- Far wall of a 36 g jumping robot. It closes the body and holds the far ends of its axles.
- Datum: crank axis, x forward, y up; depths run outward from the middle plane. All in mm.
- Crank bush, 5.07 across, at (0, 0), depth 15.2 to 17.6.
- Cam bearing, 5 across, at (11.0, −6.1); its flange seats at depth 12.2. Load 40 N.
- Hip pin, 2 across, at (26.5, −19), ending at depth 6; the rod's eye needs a face at 1.7.
- Gear axles, 2 across, at (27.2, −5.8), (45.3, 3.0) and (58.1, 9.2), ending at depth 9.4; gear faces at 7.3.
- A spring 13 across on the crank axis reaches depth 15.3 behind the axis and 14.8 in front. Its leg pushes back with 14 N at (−3.9, −11.3), depth 14.8.
- The frame offers drilled faces at (−9, −8), with a 3.4 × 1.2 tenon at depth 16.1, and posts at (39.8, −10.5), depth 9.9, and (62.6, 26), depth 8.1.
- 5 a year.

Many small seats at different depths, on a wall that must weigh almost nothing, suit PA12 printed from powder. The seats are then reamed.

Round the crank and cam the wall is a 1.2 mm plate. It leans 6° outward toward the tail, because the spring needs more width there. Ribs and a 1.2 mm pad stiffen it round the cam's bearing. A 2.6 mm peg takes the spring's leg.

Further forward only the hip's pin, three gear axles and two screws need holding, so the plate gives way to a truss. Its struts are hollow with a 0.8 mm skin, and open inward so that the powder comes out.

Bosses 4.2 mm across reach in to the gears and leave 0.1 mm of play. A 1.8 mm saddle ties the rear gear's boss to both upright struts.

The tenon's hole is 3.5 mm. Three 2 mm clearance holes take screws, with 1.2 mm of wall under the heads at the two posts.

The model, in CadQuery:

```python
"""Body side."""

import math
import cadquery as cq
from cadquery import Vector


def polar(length, angle):
    return Vector(length * math.cos(math.radians(angle)), length * math.sin(math.radians(angle)))


def heading(way):
    return math.degrees(math.atan2(way.y, way.x))


A = Vector(26.5, -19)
B = Vector(0, 0)
FREE = 2.03
LEAD_IN = 0.3  # of bores, pins and forks
EYE_W = 3
SIDE_PLAY, END_PLAY = 0.1, 0.2  # at a thrust face that sets a mesh, and at any other
FORK = EYE_W / 2 + END_PLAY  # inner face of a fork, on which the eye runs in grease
MODULE = 0.6
SPUR_TEETH = 10
FRONT_TEETH = 37
IDLER_TEETH = 30
CAM_TEETH = 24
SPUR_SHIFT = 0.3
CAM_DISTANCE, CAM_ANGLE = 12.6, -29  # low enough for the lobe to stay under the back
TRAIN_ANGLES = (1, 26, 26)  # from each axle to the next, starting at the cam
CAM_AT = polar(CAM_DISTANCE, CAM_ANGLE)
REAR_IDLER_AT = CAM_AT + polar(MODULE * (CAM_TEETH + IDLER_TEETH) / 2, TRAIN_ANGLES[0])
FRONT_IDLER_AT = REAR_IDLER_AT + polar(MODULE * (IDLER_TEETH + FRONT_TEETH) / 2, TRAIN_ANGLES[1])
CROWN_AT = FRONT_IDLER_AT + polar(MODULE * ((FRONT_TEETH + SPUR_TEETH) / 2 + SPUR_SHIFT), TRAIN_ANGLES[2])
GEAR_LANE = -5.7
GEAR_W = 3.2
CROWN_DISC = 1.3
CROWN_ROOT = 3.3
CROWN_HUB_END = CROWN_ROOT + CROWN_DISC + END_PLAY  # the pinion pushes this face against the frame, which sets the mesh
SPUR_SHAFT_END = 7.2
SHAFT_SHOULDER = 11.4
PRINT_SLIP = 0.1
FLANGE_W = 0.6
SEAT_D = 5.03  # reamed for a bonded bearing or a pressed bush
CAM_SEAT = SHAFT_SHOULDER + END_PLAY + FLANGE_W
DRILL_POINT = 118
ARBOR_END = 14.4
OUTER_WIRE, OUTER_RADIUS, OUTER_ANGLE = 1, 6, 104
PEG_D, PEG_L, PEG_DOWN = 2.6, 2.6, 10  # the inner legs bear on the tail bar, and each outer one on a peg of its wall
WALL = 1.2
SHOULDER_R, WALL_EDGE = 2, 0.8  # of the plate's outline and of its windows
ROOT = 0.2  # ribs, pegs and the tail bar run this far into their wall
PLATE_ROOM, PLATE_TAPER = 13, 6  # half the clear width at the plates' front edge, and the angle at which it widens toward the springs
REAR_ROOM, BAR_END = ARBOR_END + END_PLAY + FLANGE_W, 16.1  # the seats of the crank's bushes and of the tail bar, from the middle
OUTLINE = ((-16.5, -5.5, 3.1), (-6.5, 1.3, 5), (-3.3, 6.5, 3.5), (9.5, 9, 5), (16.5, 5.8, 8), (22, 4.8, 6), (34, 8, 3),
           (34, -26, 3), (21.5, -20.8, 4), (-6, -13.9, 10))
LUGS = ((-3.6, 3, 1), (-2.5, 11, 2.2), (3, 11, 2), (4.5, 7.5, 0.8), (7, 12.5, 0.9), (10.5, 6.5, 2), (9.5, 3, 1))
LUG_T, LUG_EDGE = 1, 0.4
WINDOW_R = 0.8
WINDOWS = (((0.5, -6), (5, -6.3), (7, -11), (1.5, -9)),
           ((13.5, 0), (22, 0.3), (22, -14.5), (15, -9.5), (15.4, -5)))
EYELETS, EYELET_D = ((0.3, 8.3), (26, 2.5), (41, 10.5)), 1.4
RIBS, RIB_T, RIB_H = (((1.5, -12.6), (24, -18.5)), ((4, 6.8), (12, 3), (24, 2))), 0.8, 2.4  # on the plate's inner side
SEAT_PAD, SEAT_PAD_T = ((Vector(10.5, 2), 2.5), (CAM_AT, 3.4), (Vector(11.5, -12.4), 2.8)), 1.2  # it ties the cam's bearing seat to both ribs
RING_D, RING_L, RING_EDGE = 8.4, 2.4, 0.5  # round the crank's bush, which ends flush with it
TRUSS_X, TRUSS_ROOM, TRUSS_TAPER = 25.4, 11.4, 4.5  # where plate and truss meet, half the clear width there, and the angle at which it narrows
TRUSS_RISE, TRUSS_SKIN = 0.4, 0.8  # the struts' centres lie so far outside that room; they are hollow, and open toward it
NAPE, KEEL, BROW = Vector(TRUSS_X, 2.8), Vector(28, -21.6), Vector(62.6, 26)
CHORD_R, CHORD_BEND, NODE_R, CROWN_NODE_R = 3.1, 9, 3.5, 2.7
BACK = (NAPE, Vector(34.3, 5.8), Vector(53, 23), BROW)
BELLY = (KEEL, Vector(41.5, -8.8), Vector(59.5, -2.2), Vector(68.3, 7), Vector(66.5, 21.5), BROW)
STRUTS = ((NAPE, Vector(TRUSS_X + 0.6, -20.5), 2.1), (Vector(32.7, 5), Vector(32.5, -17.3), 2.7), (Vector(32.7, -1.6), Vector(53, -2.2), 1.9),
          (Vector(39, 10), Vector(49, -3.3), 2), (Vector(51, -4), CROWN_AT, 1.8), (Vector(52, 21.5), CROWN_AT, 1.9), (Vector(64.6, 23), CROWN_AT, 2))  # ends and radius
POSTS, POST_DS = (Vector(39.8, -10.5), BROW), (3.8, 4.6)  # the upper one carries the forward rod
BOSS_D, SEAT_BOSS_D, SEAT_DEEP, VENT_D = 4.2, 7.2, 2.2, 1.4
HIP_PIN_L = 12
IDLER_AXLE_L = 8
AXLE_END = -9.4
TAIL_SCREW, TENON_D, TENON_L, TENON_BOSS_D = Vector(-9, -8), 3.4, 1.2, 5.4  # a round tenon seats the bar in the far wall
SCREW_CLEAR = 2
SCREW_WELL_D = 3.6
POST_STEP = 0.4  # a post ends on a pad that stands so far inside the far truss
SADDLE_ENDS, SADDLE_T = (-1.7, 5.2), 1.8  # the centres of its round ends, from the rear idler's axle


def room(at):
    """Half the clear width between the trusses."""
    return TRUSS_ROOM - (at.x - TRUSS_X) * math.tan(math.radians(TRUSS_TAPER))


def plate_room(at):
    """Half the clear width between the plates."""
    return PLATE_ROOM + (TRUSS_X - at.x) * math.tan(math.radians(PLATE_TAPER))


SCREWS = ((TAIL_SCREW, BAR_END + TENON_L), *[(post, room(post) - POST_STEP) for post in POSTS])  # each with the face that it clamps
TRUSS_PLANE = cq.Plane(cq.Location((0, 0, 0), (0, TRUSS_TAPER, 0)) * cq.Location((0, 0, room(B))))  # the inner face of the near truss
PLATE_PLANE = cq.Plane(cq.Location((0, 0, plate_room(B)), (0, PLATE_TAPER, 0)))  # and of the near plate
THROUGH = 40  # a cut that passes the whole piece


def lift(point, z):
    return Vector(point) + Vector(0, 0, z)


def rod(at, diameter, z, length):
    """A cylinder along z that starts at height z."""
    return cq.Workplane("XY", origin=lift(at, z)).circle(diameter / 2).extrude(length)


def through(points, diameter):
    """Cutters for holes that pass the whole piece."""
    return cq.Workplane("XY", origin=(0, 0, -THROUGH)).pushPoints(points).circle(diameter / 2).extrude(2 * THROUGH)


def rounded(corners, z, height):
    """A prism from corners (x, y, radius)."""
    face = cq.Face.makeFromWires(cq.Wire.makePolygon([Vector(x, y, z) for x, y, _ in corners], close=True))
    for x, y, radius in corners:
        corner = min(face.Vertices(), key=lambda v: (v.Center() - Vector(x, y, z)).Length)
        face = face.fillet2D(radius, [corner])
    return cq.Workplane(obj=cq.Solid.extrudeLinear(face, Vector(0, 0, height)))


def link(circles, z, height):
    """A prism round circles (centre, radius), each joined to the next by their common tangents."""
    solid = None
    for (a, ra), (b, rb) in zip(circles, circles[1:]):
        along, spread = heading(b - a), math.degrees(math.acos((ra - rb) / (b - a).Length))
        a0, a1 = a + polar(ra, along - spread), a + polar(ra, along + spread)
        b0, b1 = b + polar(rb, along - spread), b + polar(rb, along + spread)
        piece = (
            cq.Workplane("XY", origin=(0, 0, z))
            .moveTo(a0.x, a0.y)
            .lineTo(b0.x, b0.y)
            .threePointArc(b + polar(rb, along), b1)
            .lineTo(a1.x, a1.y)
            .threePointArc(a - polar(ra, along), a0)
            .close()
            .extrude(height)
        )
        solid = piece if solid is None else solid.union(piece)
    return solid


def bore(at, diameter, z0, z1, mouths=(True, True)):
    """A hole along z, with a lead-in at each open end."""
    r, (z0, z1), mouths = diameter / 2, sorted((z0, z1)), mouths if z0 < z1 else mouths[::-1]
    low = [(r + LEAD_IN, z0), (r, z0 + LEAD_IN)] if mouths[0] else [(r, z0)]
    high = [(r, z1 - LEAD_IN), (r + LEAD_IN, z1)] if mouths[1] else [(r, z1)]
    return (
        cq.Workplane("XZ", origin=at)
        .polyline([(0, z0), *low, *high, (0, z1)])
        .close()
        .revolve(360, (0, 0, 0), (0, 1, 0))
    )


def blind(at, diameter, mouth, floor):
    """A reamed hole along z that ends in the drill's point."""
    point = cq.Solid.makeCone(diameter / 2, 0, drill_point(diameter), lift(at, floor), Vector(0, 0, floor - mouth))
    return bore(at, diameter, mouth, floor, (True, False)).union(cq.Workplane(obj=point))


def drill_point(diameter):
    return diameter / 2 / math.tan(math.radians(DRILL_POINT / 2))


def on_truss(at):
    """The centre of a strut that passes this point of the side view."""
    return lift(at, room(at) + TRUSS_RISE)


def chord(corners, radius):
    """A round bar along these corners of the side view."""
    points = [on_truss(corner) for corner in corners]
    path = cq.Wire.makePolygon(points).fillet(CHORD_BEND)
    start = cq.Plane(origin=points[0], normal=points[1] - points[0])
    return cq.Workplane(start).circle(radius).sweep(path, transition="transformed")


def truss(inset):
    """Back and belly chords, their nodes and the struts between them, all made thinner by inset."""
    solid = chord(BACK, CHORD_R - inset).union(chord(BELLY, CHORD_R - inset))
    for at, radius in ((NAPE, NODE_R), (KEEL, NODE_R), (BROW, NODE_R), (CROWN_AT, CROWN_NODE_R)):
        solid = solid.union(cq.Workplane("XY", origin=on_truss(at)).sphere(radius - inset))
    for start, end, radius in STRUTS:
        way = on_truss(end) - on_truss(start)
        plane = cq.Plane(origin=on_truss(start), xDir=TRUSS_PLANE.zDir * -1, normal=way)
        solid = solid.union(cq.Workplane(plane).circle(radius - inset).extrude(way.Length))
    return solid


def lattice():
    """The near wall: a round-shouldered plate with two windows, and the truss in front of it."""
    # the plate is drawn flat, on its inner face
    plate = rounded(OUTLINE, WALL - 2 * SHOULDER_R, 2 * SHOULDER_R).faces(">Z").edges().fillet(SHOULDER_R)
    plate = plate.cut(cq.Workplane("XY").rect(4 * THROUGH, 4 * THROUGH).extrude(-THROUGH))
    for window in WINDOWS:
        plate = plate.cut(rounded([(*corner, WINDOW_R) for corner in window], -THROUGH, 2 * THROUGH))
    rims = [edge for rim in plate.faces(">Z").val().innerWires() for edge in rim.Edges()]
    plate = plate.newObject(rims).fillet(WALL_EDGE)
    plate = plate.cut(cq.Workplane("YZ", origin=(TRUSS_X, 0, 0)).rect(4 * THROUGH, 4 * THROUGH).extrude(THROUGH))
    for line in RIBS:
        plate = plate.union(link([(Vector(point), RIB_T / 2) for point in line], ROOT - RIB_H, RIB_H))
    plate = plate.union(link(SEAT_PAD, -SEAT_PAD_T, SEAT_PAD_T + ROOT))
    # two lugs over the crank bearing
    plate = plate.union(rounded(LUGS, 0, LUG_T).faces(">Z").edges().fillet(LUG_EDGE))

    # the struts stay solid under the bosses and posts
    hollow = (
        truss(TRUSS_SKIN)
        .cut(through([A, REAR_IDLER_AT, FRONT_IDLER_AT, CROWN_AT], BOSS_D))
        .cut(through(POSTS, SCREW_WELL_D + 2 * TRUSS_SKIN))
    )

    ring = rod(B, RING_D, REAR_ROOM, RING_L).faces(">Z").edges().fillet(RING_EDGE)  # a ring round the bearing
    return (
        truss(0)
        .cut(cq.Workplane(TRUSS_PLANE).rect(4 * THROUGH, 4 * THROUGH).extrude(-THROUGH))
        .union(cq.Workplane(obj=plate.val().moved(PLATE_PLANE.location)))
        .union(ring)
        .cut(hollow)
        .cut(through(EYELETS, EYELET_D))
    )


def pin_seats(side):
    """Hip, idlers and spur shaft: place, the face of the boss, and the floor of its hole.

    The idlers' axles are bonded in the near wall, and locate the far one. Each gear runs between two bosses."""
    hip = (A, side * FORK, side * (HIP_PIN_L / 2 + END_PLAY))
    if side < 0:
        return (hip, *[(at, GEAR_LANE - GEAR_W / 2 - SIDE_PLAY, AXLE_END - 2 * END_PLAY) for at in (REAR_IDLER_AT, FRONT_IDLER_AT, CROWN_AT)])
    return (hip, *[(at, GEAR_LANE + GEAR_W / 2 + END_PLAY, AXLE_END + IDLER_AXLE_L) for at in (REAR_IDLER_AT, FRONT_IDLER_AT)],
            (CROWN_AT, CROWN_HUB_END + SIDE_PLAY, SPUR_SHAFT_END + 2 * END_PLAY))


def spring_seat(down, behind=0):
    """A point behind the outer spring's fixed leg, so far down that leg."""
    return polar(OUTER_RADIUS + OUTER_WIRE / 2 + behind, OUTER_ANGLE + 90) - polar(down, OUTER_ANGLE)


def wall_part(side):
    """A wall with its bosses and seats; side is 1 for the near one and -1 for the far one."""
    wall = lattice() if side > 0 else lattice().mirror("XY")
    for at, face, floor in pin_seats(side):
        wall = wall.union(rod(at, BOSS_D, face, side * on_truss(at).z - face))
        wall = wall.cut(blind(at, FREE, face, floor))
    wall = wall.cut(bore(B, SEAT_D, side * REAR_ROOM, side * (REAR_ROOM + RING_L), (True, False)))
    # blind seat of the cam shaft's bearing
    wall = wall.union(rod(CAM_AT, SEAT_BOSS_D, side * CAM_SEAT, side * (plate_room(CAM_AT) + WALL / 2 - CAM_SEAT)))
    wall = wall.cut(blind(CAM_AT, SEAT_D, side * CAM_SEAT, side * (CAM_SEAT + SEAT_DEEP)))
    # the outer spring's peg
    peg = spring_seat(PEG_DOWN, PEG_D / 2)
    wall = wall.union(rod(peg, PEG_D, side * (plate_room(peg) + ROOT), -side * (PEG_L + ROOT)))
    return wall.cut(through([A, CAM_AT, CROWN_AT], VENT_D))


side = wall_part(-1)
# a saddle ties the rear idler's boss to both upright struts
saddle = [(REAR_IDLER_AT + Vector(reach, 0), BOSS_D / 2 + ROOT) for reach in SADDLE_ENDS]
side = side.union(link(saddle, -on_truss(REAR_IDLER_AT).z - ROOT, SADDLE_T))
for (post, face), diameter in zip(SCREWS[1:], POST_DS):  # a pad for each post, and a well for its screw's head
    side = side.union(rod(post, diameter, -face, -(POST_STEP + TRUSS_RISE)))
    side = side.cut(rod(post, SCREW_WELL_D, -face - WALL, -THROUGH))
side = side.union(rod(TAIL_SCREW, TENON_BOSS_D, -BAR_END, -(TENON_L + WALL)))
side = side.cut(bore(TAIL_SCREW, TENON_D + PRINT_SLIP, -BAR_END, -BAR_END - TENON_L, (True, False)))
side = side.cut(through([at for at, _ in SCREWS], SCREW_CLEAR))

result = side
```
